A conveyor's rollers are carried along by chains. To make them turn, and so drive the packs, their rubber sleeves roll on two fixed tracks. Design one track.

Datum: middle of the conveyor at the height where the sleeves touch, y along, z up. Sleeves are silicone, 14 mm in diameter. They come off the chain wheels level with the track at y = ±384, but may sag by up to 3 mm. A 25 mm shaft crosses at each end, at y = ±384 and z = -27.6. The one at y = 384 comes up from below at y = 362 and is then slid outward.

Two 2 mm cross-sheets carry the track at y = ±228 to ±230. Their slots are 6.3 wide, their upper edges lie at z = -3, and the slots' floors at z = -18.

Packs put up to 25 N on one track, at worst in the middle. The air is at 200 °C. The track must not cut the sleeves. 600 a year.

A plain steel bar on edge is enough. I take S235, 6 mm thick and 18 mm high, which fills the slots and stands 3 mm above the cross-sheets, so the sleeves pass over them.

Between its supports it spans 456 mm. With 25 N in the middle it bends by 0.08 mm and sees 2.85 N m on 324 mm³, or 9 MPa.

The bar is 730 mm long, so it ends 19 mm before the chain wheels' centres and misses the shafts. Over the last 24 mm its top falls by 3 mm, and a sagging sleeve climbs on instead of hitting an end. The underside slopes too, by 6 mm, and so clears the shaft that comes up at y = 362 by 1.9 mm; a straight underside would be 2.9 mm in its way.

Laser cutting gives the ramps with the outline. The cut leaves sharp top edges that would wear the silicone, so these are filed smooth by hand. After welding, the rails are blackened, as paint would rub off on the sleeves.

CAD program (OpenSCAD, mm):

```openscad
// Spin rail.

$fn = 96;

PLATE = 6;
RAIL_H = 18;
SPIN_L = 730;
RAIL_RAMP = [24, 3];

// A symmetric run of points from its left half.
function both_sides(half) =
    concat(half, [for (i = [len(half) - 1 : -1 : 0]) [-half[i][0], half[i][1]]]);

length = SPIN_L;

run = RAIL_RAMP[0];
drop = RAIL_RAMP[1];
end = -length / 2;

module bar() {
    rotate([90, 0, 90])
        linear_extrude(height = PLATE, center = true)
            polygon(both_sides([
                [end + run, 0],
                [end, -drop],
                [end, 2 * drop - RAIL_H],
                [end + run, -RAIL_H]
            ]));
}

bar();
```
